Four leads to a robot's wrist motors part at two plug connections in the elbow, so that a drive belt can come off over their ends. This part holds the two sockets. 400 a year.

- It mounts on the edge of a 12 mm bulkhead, which is left 2 mm thicker at the rear there, so that the edge is 14 mm wide. Its two M4 threads are 38 mm apart, 6 mm from the bulkhead's front face.
- The sockets snap into a 2 mm panel and face rearward, square to the bulkhead's edge. Bodies are 23 × 9 and 29 × 9 mm, long side along the edge, and reach 10 mm behind the panel's front.
- Measured along the edge from the lower screw, the small socket's centre is at 34 mm and the large one's at 2 mm.
- The panel's front stands 11 mm behind the line of the threads, and so 3 mm behind the edge.
- A cover passes 31 mm above the edge.
- Plugs are pushed in and pulled out by hand.

The sockets ask for a 2 mm panel, so the whole bracket is one angle of 2 mm DC01, laser-cut and folded once, then tumbled and zinc-plated.

The sockets reach back over the screws, but it is the bend that sets their height. An M4 head on the foot tops out 6 mm above the bulkhead's edge. With the socket centres at 14 mm, their bodies begin at 9.5 mm and clear the heads by 3.5 mm. The leg ends at 23 mm, 8 mm under the cover.

The openings are 0.3 mm larger than the bodies. 5.7 mm of steel stays between them. They start 7.35 mm above the foot's upper face. For openings this long, the usual rule of 2.5 sheet thicknesses plus the bend radius asks for 7 mm, and folding can pull nearer ones out of shape. Socket centres at 12 mm would still clear the screw heads, but would leave only 5.35 mm. The angle is 66 mm long, just enough to frame both, and short enough to stay stiff under a hand's push.

The part in build123d (millimetres):

```python
"""Plug bracket."""

import math
from collections import namedtuple
from build123d import *

LEAD_IN = 0.5
PITCH = {3: 0.5, 4: 0.7, 5: 0.8, 6: 1, 8: 1.25, 10: 1.5, 12: 1.75, 16: 2, 18: 1, 25: 1.5}
TAP_DRILL = {3: 2.5, 4: 3.3, 5: 4.2, 6: 5, 8: 6.8, 10: 8.5, 12: 10.2, 16: 14, 18: 17, 25: 23.5}
CLEARANCE = {3: 3.4, 4: 4.5, 5: 5.5, 6: 6.6, 8: 9, 10: 11, 12: 13.5, 16: 18}
WAY = {"+X": Vector(1, 0, 0), "-X": Vector(-1, 0, 0), "+Y": Vector(0, 1, 0), "-Y": Vector(0, -1, 0), "+Z": Vector(0, 0, 1), "-Z": Vector(0, 0, -1)}


def spot(side, level, u=0, v=0):
    return Vector({"X": (level, u, v), "Y": (u, level, v), "Z": (u, v, level)}[side[1]])


def seat(side, level, u=0, v=0, spin=0):
    """The place of a part whose z axis stands out of that face."""
    return Plane(spot(side, level, u, v), x_dir=spot(side, 0, 1, 0), z_dir=WAY[side]).location * Rot(0, 0, spin)


def grid(us, vs):
    return [(u, v) for u in us for v in vs]


def rect(u0, u1, v0, v1, r=0):
    return [(u0, v0, r), (u1, v0, r), (u1, v1, r), (u0, v1, r)]


def centred(size, centre, r=0):
    return rect(centre[0] - size[0] / 2, centre[0] + size[0] / 2, centre[1] - size[1] / 2, centre[1] + size[1] / 2, r)


def disc(d, centre=(0, 0)):
    return centred((d, d), centre, d / 2)


def bends_of(corners):
    """Each corner (u, v, radius) with the directions that enter and leave it, and its angle."""
    points = [Vector(c[0], c[1]) for c in corners]
    for k, corner in enumerate(corners):
        into, out = (points[k] - points[k - 1]).normalized(), (points[(k + 1) % len(points)] - points[k]).normalized()
        yield points[k], corner[2] if len(corner) > 2 else 0, into, out, math.atan2(into.cross(out).Z, into.dot(out))


def outline(corners, side="+Z", level=0):
    """The face inside a polygon with rounded corners."""
    def place(p):
        return spot(side, level, p.X, p.Y)

    turns = []
    for point, r, into, out, angle in bends_of(corners):
        cut_back = r * math.tan(abs(angle) / 2)
        crest = point + (out - into).normalized() * (r / math.cos(angle / 2) - r) if r else point
        turns.append((point - into * cut_back, crest, point + out * cut_back))
    edges = []
    for (start, crest, end), following in zip(turns, turns[1:] + turns[:1]):
        if (end - start).length > 1e-6:
            edges.append(Edge.make_three_point_arc(place(start), place(crest), place(end)))
        if (following[0] - end).length > 1e-5:
            edges.append(Edge.make_line(place(end), place(following[0])))
    return Face(Wire(edges))


def turned(profile, axis="Z", centre=(0, 0)):
    """A profile of (radius, level, corner radius) revolved about an axis of the piece."""
    solid = Solid.revolve(outline(profile, "+Y"), 360, Axis.Z)
    return solid.moved(seat("+" + axis, 0, *centre))


def mouths(cut):
    """The place of each hole on its face."""
    return [cut.frame * seat(cut.side, cut.level, *point) for point in cut.at]


def drill_depth(cut):
    """How deep the drill's full diameter goes under a blind thread or reamed hole."""
    return cut.depth + (3 * PITCH[cut.d] if cut.kind == "tap" else 1.5 * (cut.kind == "ream"))


def removed(cut):
    if cut.kind in ("face", "pocket"):
        floor = outline(cut.at, cut.side, cut.level).translate(WAY[cut.side] * -cut.depth)
        return [Solid.extrude(floor, WAY[cut.side] * (cut.depth + cut.over))]
    r = cut.d / 2
    profile = [(0, cut.over), (r, cut.over), (r, -cut.depth), (0, -cut.depth)]
    if cut.kind == "seat":
        profile = [(0, 0), (r + LEAD_IN, 0), (r, -LEAD_IN), *profile[2:]]
    elif cut.kind == "lead-in":
        profile[1] = (r + LEAD_IN, 0)
    elif cut.kind == "mark":
        profile[3:] = [(r - 0.1, -cut.depth), (0, -cut.depth - (r - 0.1) * math.tan(math.radians(31)))]
    elif cut.kind == "drill" and not cut.more:
        profile[3] = (0, -cut.depth - r * math.tan(math.radians(20)))
    elif cut.kind in ("tap", "ream") and not cut.more:
        pilot = (TAP_DRILL[cut.d] if cut.kind == "tap" else cut.d - 0.2) / 2
        profile[3:] = [(pilot, -cut.depth), (pilot, -drill_depth(cut)), (0, -drill_depth(cut) - pilot * math.tan(math.radians(20)))]
    tool = turned(profile)
    return [tool.moved(place) for place in mouths(cut)]


def machine(cuts):
    """Takes the machined features out of the part that is being built."""
    if cuts:
        add([solid for cut in cuts for solid in removed(cut)], mode=Mode.SUBTRACT)


Panel = namedtuple("Panel", "corners holes flanges", defaults=((), ()))
Flange = namedtuple("Flange", "start end angle panel")
Sheet = namedtuple("Sheet", "thickness radius panel")


def holes(at, d):
    return [disc(d, point) for point in at]


def hinge_of(flange):
    run = Vector(*flange.end) - Vector(*flange.start)
    return Pos(*flange.start) * Rot(0, 0, math.degrees(math.atan2(run.Y, run.X))), run.length


def panel_face(panel):
    return Face(outline(panel.corners).outer_wire(), [outline(hole).outer_wire() for hole in panel.holes])


def pivot_of(sheet, flange):
    return sheet.thickness + sheet.radius if flange.angle > 0 else -sheet.radius


def folded(sheet, flange):
    """The place of a flange's panel on its parent."""
    pivot = pivot_of(sheet, flange)
    return hinge_of(flange)[0] * Pos(0, 0, pivot) * Rot(flange.angle, 0, 0) * Pos(0, 0, -pivot)


def panels(sheet, panel, place):
    yield Solid.extrude(panel_face(panel), (0, 0, sheet.thickness)).moved(place)
    for flange in panel.flanges:
        root, length = hinge_of(flange)
        section = outline(rect(0, length, 0, sheet.thickness), "+Y")
        yield Solid.revolve(section, abs(flange.angle), Axis((0, 0, pivot_of(sheet, flange)), (flange.angle, 0, 0))).moved(place * root)
        yield from panels(sheet, flange.panel, place * folded(sheet, flange))


BULKHEAD_X = -24
BULKHEAD_T = 12
BULKHEAD_Y = 41
LINK_PLATE_SCREWS = grid([BULKHEAD_X + BULKHEAD_T / 2], (140, 178))  # in the bulkhead's edge
LINK_WIDTHS = (23, 29)
LINK_T = 9
LINK_PLATE_T, LINK_PLATE_X, LINK_PLATE_SPAN, LINK_Y, LINK_LEVELS = 2, -29, (124, 190), 55, (174, 142)  # LINK_Y keeps the openings off the bend


def link_sheet():
    """An angle on the bulkhead's edge, drawn with its foot's underside on z = 0. x runs forward and y down along the edge; the lower screw is at (-18, -140)."""
    t, (low, high) = LINK_PLATE_T, LINK_PLATE_SPAN
    root, middle = LINK_PLATE_X + 2 * t, LINK_Y - BULKHEAD_Y - 2 * t
    leg = Panel([(0, 0), (high - low, 0), (high - low, middle + 9, 3), (0, middle + 9, 3)], [centred((wide + 0.3, LINK_T + 0.3), (high - z, middle), 0.3) for wide, z in zip(LINK_WIDTHS, LINK_LEVELS)])
    foot = [(root, -high), (BULKHEAD_X + BULKHEAD_T, -high, 3), (BULKHEAD_X + BULKHEAD_T, -low, 3), (root, -low)]
    return Sheet(t, t, Panel(foot, holes([(x, -z) for x, z in LINK_PLATE_SCREWS], CLEARANCE[4]), [Flange(foot[0][:2], foot[3][:2], 90, leg)]))


sheet = link_sheet()
cuts = ()

with BuildPart() as part:
    add(list(panels(sheet, sheet.panel, Location())))
    machine(cuts)

result = part.part
```
